- Right half of the piece that joins a walking toy's gearbox to its torso. The seam is the toy's mid-plane. Positions are (rearward, up) in mm from the crank axis.
- Gearbox: its neck is 12 mm deep on this side, with studs 3 mm across and 2 mm long at (−18.5, 17.5) and (−12, 22.5). Three more of its shapes reach into this piece: a drum on the crank axis, 33.5 mm across and 20.4 mm deep; a buckle in front, 10.5 mm deep; and a round snout, 21 mm across, whose axis passes through (−30.5, 5) and rises 23° to the rear.
- Torso: a flat belly through (−5.7, 46), tipped 20° nose down. Two lugs, 3 mm thick and centred on the seam, have holes of 3.15 mm at (−17.1, 37.1) and 4.15 mm at (7.8, 46.1).
- Left half: seats for 2 × 6 tapping screws at (−28.5, 23.3), (22.5, 23.5) and (7.8, 46.1), which lie 13.8, 8.8 and 3.2 mm beyond the seam. A 3.1 mm socket at (−17.1, 37.1), which starts 1.6 mm beyond the seam, takes the end of a pin through the front lug.
- An electrical socket, 7.8 × 6.2 × 9 mm, must be held on the seam under the belly at (−5.6, 45.7).
- The legs swing past 21.4 mm from the seam.
- Drops from 0.85 m. 100,000 a year.

This half has to lock gearbox, torso and socket together as the seam closes, so everything on it points across the seam. It is an ABS moulding with 1.2 mm walls, and its outer face at 16.5 mm leaves almost 5 mm to the leg.

Two 3.1 mm sockets take the gearbox studs, which carry the load without screws of their own. A 3 mm pin passes through the front lug. The rear lug sits on a screw boss, so one screw closes the shell and holds the torso.

The screws are only 6 mm long, while their seats lie up to 13.8 mm past the seam. The bosses therefore reach 12.2, 7.2 and 1.6 mm across it, and each screw bites 4.4 mm. A T-shaped rib with a notch holds the electrical socket, and the belly keeps it down. The top edge is cut along the belly's slope.

No screw heads sink into this half, so its bosses need holes of their own. A solid 9 mm drum on the chest would be over 4 mm thick against a wall of 1.2 mm, and would sink and hold voids, as would a solid screw boss behind it. The drum is therefore 7.6 mm across, and runs inward as a 6.8 mm tube to 3.7 mm past the seam, where the 4 mm boss goes on. The tube stays 0.5 mm clear of the left half's wall. A blind hole from the outside, 4.4 mm across at its floor and 18.8 mm deep, leaves at least 1.2 mm all round and 1.2 mm before the pilot hole.

The other two screw bosses would also be solid where they meet the outer wall, 4 mm thick. Each has a 2 mm hole from the outside, about 8.5 mm deep, which ends 1.2 mm before the pilot hole. The one at the rear lug cuts into the edge of the raised outer face. The front pin's post would be solid over its whole 15 mm. It is 5.3 mm across, and a 2.9 mm hole from the outside ends 2 mm before the pin.

The part in CadQuery (millimetres):

```python
"""Waist right."""

import math
import cadquery as cq

WALL = 1.2
DRAFT = 1.0
PIN_DRAFT = 0.6  # bosses, ribs and bores
ROUND, RIB_ROUND = WALL / 2, 0.4  # inside corners of the shells; roots of ribs and bosses
RUN_OUT = 0.02  # a root's round ends so far inside its floor
LEAD_IN = 0.3
SLIDE = 0.1  # pieces that are only put together
PILOT_D, PILOT_DEEP, COUNTERBORE_D = 1.6, 6.5, 4.4
BOSS_D, WELL_D, SEAT_T = 4, 6.8, 1.6
PEG_L = 3
CRANK_Z = 66.5  # over the sole
SHOULDER = (21.5, 132)
TORSO_TILT = 20  # nose down
RIB_T = 1.1
DRUM_D = 33.5
DRUM_X = 20.4
NECK_X, NECK = 12, [(-26.5, -4), (-23.5, -9), (-12, -11.5), (10, -8), (22.5, 3), (22.5, 12), (13, 20), (0, 23.5), (-13, 27.5), (-22, 21), (-26, 7)]
BUCKLE_X, BUCKLE = 10.5, [(-35, 4.8), (-36.5, -1.7), (-31.5, -6.3), (-18, -5.6), (-18, 5.5), (-29, 7)]
COLLAR, COLLAR_TILT = (-30.5, 5), 23  # centre of the collar's face, and the rise of its axis
SNOUT = [(-2.9, 0), (-2.6, 9.8), (-2, 10.5), (18, 10.5), (18.3, 0)]  # along the collar's axis, radius
TRUNNIONS, TRUNNION_D, TRUNNION_L = [(-18.5, 17.5), (-12, 22.5)], 3, 2
WAIST_X = 15.5
WAIST_LEVELS = [  # height, front top and rear top along the torso, then the corners from the rear round to the front
    (0, -59.5, -11.1, [(18, 30), (9, 13), (-18, 5), (-26, 6.5), (-33, 26), (-29, 33)]),
    (9, -57.5, -11.2, [(12, 31), (1, 13.3), (-18, 5.5), (-24.5, 7), (-30, 26), (-26, 33.5)]),
    (WAIST_X, -52, -11.3, [(3, 32), (-12, 14), (-18, 7), (-23, 7.5), (-23.5, 26), (-19.5, 34.5)]),
]
COLLAR_X = 15.3
COLLAR_BODY = [(-1.3, 0), (-1, 15.6), (3, 21), (18, 22.5), (18.4, 0)]  # along its axis, radius
COLLAR_SIDE = [(-42, 33), (-33.4, 12.4), (-28.3, 7.5), (-23.5, 12.5), (-15, 14), (-15, 33)]
SHIELD_X, SHIELD = 16.5, [(-11, 25, 2), (-7, 25, 2), (2.5, 34)]
SHIELD_TOP = (-50.5, -12)  # along the torso
CHEST_BOSS, CHEST_BOSS_D, CHEST_BOSS_X = (-28.5, 23.3), 7.6, 16.3
BACK_BOSS, BACK_BOSS_D, BACK_BOSS_X = (22.5, 23.5), 14.6, 11
BACK_WEB_X, BACK_WEB = 7.5, [(4, 33), (21.5, 29.5), (21.5, 19), (12, 13.5), (4, 16)]
LUG_Y = (-46, -19.5)
LUG_Z = -13.5
LUG_T = 3
LUG_PIN_D = 3
LUG_POST_D = 5.3  # carries the pin
WAIST_SEATS = (13.8, 8.8, LUG_T / 2 + SLIDE + SEAT_T)  # of the chest, back and rear lug screws
WAIST_CORES = (COUNTERBORE_D, 2, 2)  # blind holes from the outside into those screws' bosses, which would sink if solid
LUG_WEB_L = 12  # a web under each lug's post
KEEL_Z = -9
BOX_Y = (-57.5, -7)
PLUG_SOCKET = (7.8, 6.2, 9)
PLUG_SOCKET_Z = KEEL_Z - 0.3
PLUG_RIB_X = 2


def lean(high, angle=DRAFT):
    return high * math.tan(math.radians(angle))


def polar(radius, angle, about=(0, 0)):
    return about[0] + radius * math.cos(math.radians(angle)), about[1] + radius * math.sin(math.radians(angle))


def bearing(a, b):
    return math.degrees(math.atan2(b[1] - a[1], b[0] - a[0]))


def on_torso(y, z):
    """A place on the torso, from the crank axis."""
    return polar(z, TORSO_TILT + 90, polar(y, TORSO_TILT, (SHOULDER[0], SHOULDER[1] - CRANK_Z)))


CRANK = (0, 0)
BOX_MIDDLE = sum(BOX_Y) / 2
WAIST_SCREWS = list(zip((CHEST_BOSS, BACK_BOSS, on_torso(LUG_Y[1], LUG_Z)), WAIST_SEATS))


def box(u0, u1, v0, v1):
    return [(u0, v0), (u1, v0), (u1, v1), (u0, v1)]


def strip(a, b, width):
    """The outline of a bar from a to b."""
    way = bearing(a, b)
    return [polar(width / 2, way + turn, p) for p, turn in ((a, -90), (b, -90), (b, 90), (a, 90))]


def inset(outline, by):
    """The outline moved inward, by one distance or by one for each edge. A chamfer that is used up drops out."""
    count = len(outline)
    by = by if isinstance(by, list) else [by] * count
    spots = [cq.Vector(p[0], p[1]) for p in outline]
    way = math.copysign(1, sum(spots[k - 1].cross(spots[k]).z for k in range(count)))
    edges = []
    for k, (spot, back) in enumerate(zip(spots, by)):
        along = (spots[(k + 1) % count] - spot).normalized()
        edges.append((spot + cq.Vector(-along.y, along.x) * (way * back), along, back, (*outline[k], 0)[2]))
    while True:
        moved = []
        for (p, a, before, _), (q, b, after, radius) in zip(edges[-1:] + edges, edges):
            turn = a.cross(b).z
            spot = p + a * ((q - p).cross(b).z / turn)
            moved.append((spot.x, spot.y, radius and max(radius - math.copysign(1, turn * way) * (before + after) / 2, 0.2)))
        lengths = [(cq.Vector(q[0], q[1]) - cq.Vector(p[0], p[1])).dot(edge[1]) for p, q, edge in zip(moved, moved[1:] + moved, edges)]
        if min(lengths) > 0.01:
            return moved
        del edges[lengths.index(min(lengths))]


def side_plane(x):
    return cq.Plane(origin=(x, 0, 0), xDir=(0, 1, 0), normal=(1, 0, 0))


def sketch(outline, plane):
    """A closed wire on the plane, from straight edges and corner arcs."""
    spots, runs = [cq.Vector(p[0], p[1]) for p in outline], []
    for k, spot in enumerate(spots):
        radius = outline[k][2] if len(outline[k]) > 2 else 0
        if not radius:
            runs.append([spot])
            continue
        a, b = (spots[k - 1] - spot).normalized(), (spots[(k + 1) % len(spots)] - spot).normalized()
        half = a.getAngle(b) / 2
        reach = radius / math.tan(half)
        runs.append([spot + a * reach, spot + (a + b).normalized() * (radius / math.sin(half) - radius), spot + b * reach])
    wire = cq.Workplane(plane).moveTo(runs[0][0].x, runs[0][0].y)
    for k, run in enumerate(runs):
        if k > 0:
            wire = wire.lineTo(run[0].x, run[0].y)
        if len(run) > 1:
            wire = wire.threePointArc((run[1].x, run[1].y), (run[2].x, run[2].y))
    return wire.close()


def corners(body, hollow=False):
    """The sharp edges of a part that stand out, or those that are hollow."""
    part = body.solids().val()
    faces = [(face, face.Edges()) for face in part.Faces()]
    found = []
    for edge in part.Edges():
        middle = edge.positionAt(0.5)
        n = [face.normalAt(middle) for face, around in faces if any(edge.isSame(other) for other in around)]
        if math.degrees(n[0].getAngle(n[-1])) > 30:
            # beside a hollow edge, this point lies in the material
            if part.isInside(middle + (n[0] - n[-1]) * 0.01) == hollow:
                found.append(edge)
    return found


def pad(outline, top, edge=0.0, wall=0.0, base=0.0, draft=DRAFT):
    """A drafted pad from base to top with a chamfered edge; with wall, the room inside it."""
    way, high, edge = math.copysign(1, top - base), abs(top - base) - wall, edge and max(edge - 0.6 * wall, 0)
    levels = [(0, 0), (high - edge, lean(high - edge, draft))]
    if edge:
        levels.append((high, lean(high, draft) + edge))
    wires = [sketch(inset(inset(outline, wall), back), side_plane(base + way * rise)).val() for rise, back in levels]
    return cq.Workplane(obj=cq.Solid.makeLoft(wires, True))


def walled(outline, top, edge, wall):
    """A pad of a shell; with wall, the room inside it, with all its corners rounded but those on its rim."""
    if not wall:
        return pad(outline, top, edge)
    room = pad(outline, top, wall=wall)
    return room.newObject([e for e in corners(room) if abs(e.positionAt(0.5).x) > 0.01]).fillet(ROUND)


def rib(outline, root, floor, tip):
    """A drafted pad from root to tip, with a round where it stands on a flat floor."""
    foot = floor + math.copysign(RUN_OUT, root - tip)
    body = pad(outline, tip, base=root, draft=PIN_DRAFT).union(
        sketch(inset(outline, -RIB_ROUND - 0.1), side_plane(root)).extrude(foot - root)
    )
    return body.newObject(corners(body, hollow=True)).fillet(RIB_ROUND)


def turned(profile, at):
    """A profile of (radius, height), turned about the side's normal through at."""
    plane = cq.Plane(origin=(0, *at), xDir=(0, 1, 0), normal=(0, 0, -1))
    return sketch(profile, plane).revolve(360, (0, 0), (0, 1))


def drum(at, d, top, edge=0.0, wall=0.0, base=0.0, draft=DRAFT, radius=0.0):
    """A round pad, d across at its base, whose edge is chamfered or has a radius."""
    way, high, edge = math.copysign(1, top - base), abs(top - base) - wall, 0 if radius else edge and max(edge - 0.6 * wall, 0)
    r, top = d / 2 - wall, base + way * high
    rim = [(r - lean(high - edge, draft), top - way * edge)] * bool(edge) + [(r - lean(high, draft) - edge, top, radius)]
    return turned([(0, base), (r, base), *rim, (0, top)], at)


def post(at, d, root, tip):
    """A boss, or the hole of a core pin: d across at the tip, and wider toward the root."""
    return turned([(0, root), (d / 2 + lean(abs(tip - root), PIN_DRAFT), root), (d / 2, tip), (0, tip)], at)


def boss(at, d, root, floor, tip):
    """A post with a round where it stands on a flat floor."""
    r, foot = d / 2 + lean(abs(tip - floor), PIN_DRAFT), floor + math.copysign(RUN_OUT, root - tip)
    return turned([(0, tip), (d / 2, tip), (r, foot, RIB_ROUND), (r + ROUND, foot), (r + ROUND, root), (0, root)], at)


def barrel(profile, at, angle, wall=0.0):
    """Half a turned body whose axis lies in the parting plane. The profile (along, radius) starts and ends on the axis."""
    frame = cq.Plane(origin=(0, *at), xDir=(0, *polar(1, angle)), normal=(1, 0, 0))
    return sketch(inset(profile, [wall] * (len(profile) - 1) + [0]), frame).revolve(180, (0, 0), (1, 0))


def socket(at, d, mouth, floor):
    """A blind hole with a lead-in: parallel over the length of a peg, and tapered beyond it."""
    way = math.copysign(1, floor - mouth)
    deep = abs(floor - mouth)
    taper = [(d / 2, mouth + way * PEG_L)] * (deep > PEG_L + 0.5)
    end = d / 2 - lean(deep - PEG_L, PIN_DRAFT) * bool(taper)
    return turned([(0, mouth), (d / 2 + LEAD_IN / 2, mouth), (d / 2, mouth + way * LEAD_IN), *taper, (end, floor), (0, floor)], at)


def waist_body(wall=0.0):
    """It runs on past the torso's belly, and is cut off there."""
    top = lambda y: on_torso(y, KEEL_Z + 1)
    collar = barrel(COLLAR_BODY, COLLAR, COLLAR_TILT, wall).intersect(walled(COLLAR_SIDE, COLLAR_X, 0.5, wall))
    levels = []
    for x, front, rear, others in WAIST_LEVELS:
        outline, slant = [top(front), top(rear), *others], 1.25 if x < WAIST_X else 0.9
        levels.append(sketch(inset(outline, [0, *[wall * slant] * (len(outline) - 1)]), side_plane(x - wall * x / WAIST_X)).val())
    outline = [top(SHIELD_TOP[0]), *SHIELD, top(SHIELD_TOP[1])]
    return (
        cq.Workplane(obj=cq.Solid.makeLoft(levels, True))
        .union(collar)
        .union(pad(inset(outline, [wall] * 4 + [0.2]), SHIELD_X - wall, 0.4 * (not wall), base=WAIST_X - 3))
        .union(drum(BACK_BOSS, BACK_BOSS_D, BACK_BOSS_X, 0.7, wall, radius=ROUND * bool(wall)))
        .union(walled(BACK_WEB, BACK_WEB_X, 0.7, wall))
    )


def over_waist():
    """What lies above the waist's top edge."""
    return pad([on_torso(y, z) for y, z in box(-70, 0, KEEL_Z, KEEL_Z + 5)], SHIELD_X + 1, draft=-PIN_DRAFT)


def waist_opening(gap=0.1):
    """Where the gearbox enters the waist."""
    return (
        pad(NECK, NECK_X, 0.8, -gap)
        .union(pad(BUCKLE, BUCKLE_X, 0.4, -gap))
        .union(drum(CRANK, DRUM_D, DRUM_X, wall=-gap))
        .union(barrel(SNOUT, COLLAR, COLLAR_TILT, -gap))
    )


def socket_cradle():
    """A rib in the shape of a T, notched for the electrical socket. The torso's belly holds the socket down."""
    (wide, deep, high), far = PLUG_SOCKET, SHIELD_X + 1
    middle, floor, reach = PLUG_SOCKET_Z - high / 2, PLUG_SOCKET_Z - high, deep / 2 + 2
    bar, stem = [
        rib(strip(on_torso(*a), on_torso(*b), RIB_T + 0.3), far, SHIELD_X - WALL, PLUG_RIB_X)
        for a, b in (((BOX_MIDDLE - reach, middle), (BOX_MIDDLE + reach, middle)), ((BOX_MIDDLE, middle), (BOX_MIDDLE, floor - 2)))
    ]
    notch = inset(box(BOX_MIDDLE - deep / 2, BOX_MIDDLE + deep / 2, floor, PLUG_SOCKET_Z), -LEAD_IN)
    return bar.union(stem).cut(pad([on_torso(y, z) for y, z, _ in notch], wide / 2 + SLIDE, base=PLUG_RIB_X - 0.1, draft=6))


def waist_half():
    far = SHIELD_X + 1
    front_lug = on_torso(LUG_Y[0], LUG_Z)

    room = waist_body(WALL)
    for at in TRUNNIONS:
        room = room.cut(boss(at, TRUNNION_D + 2.4, far, WAIST_X - WALL, NECK_X + 0.1))
    room = room.cut(post(front_lug, LUG_POST_D, far, LUG_T / 2 + 0.1))
    for y in LUG_Y:
        room = room.cut(pad(strip(on_torso(y, LUG_Z), on_torso(y, LUG_Z - LUG_WEB_L), RIB_T + 0.3), LUG_T, base=far, draft=PIN_DRAFT))
    room = room.cut(socket_cradle())
    for at, _ in WAIST_SCREWS:
        room = room.cut(post(at, BOSS_D, far, -1))

    half = (
        waist_body()
        .cut(over_waist())
        .union(drum(CHEST_BOSS, CHEST_BOSS_D, CHEST_BOSS_X, 0.5, base=6))
        .cut(room)
        .cut(waist_opening())
    )
    for at in TRUNNIONS:
        half = half.cut(socket(at, TRUNNION_D + 0.1, NECK_X + 0.1, NECK_X + TRUNNION_L + 0.1))
    for (at, seat), core in zip(WAIST_SCREWS, WAIST_CORES):
        pilot_end = SEAT_T - seat + PILOT_DEEP + 2
        half = half.union(post(at, BOSS_D - lean(2 * seat, PIN_DRAFT), 0, SEAT_T - seat))
        if at == CHEST_BOSS:
            half = half.union(post(at, WELL_D, WAIST_X - WALL, pilot_end))  # the tube that carries the long boss
        half = half.cut(socket(at, PILOT_D, SEAT_T - seat, pilot_end))
        half = half.cut(post(at, core, far, pilot_end + WALL))  # cored from outside
    half = half.union(drum(front_lug, LUG_PIN_D, -LUG_T / 2 - PEG_L, LEAD_IN, base=LUG_T / 2 + 0.1, draft=PIN_DRAFT))
    return half.cut(post(front_lug, LUG_POST_D - 2 * WALL, far, LUG_T / 2 + 2.1))  # leaves 2 mm under the pin


part = waist_half()

result = part.mirror("YZ")
```
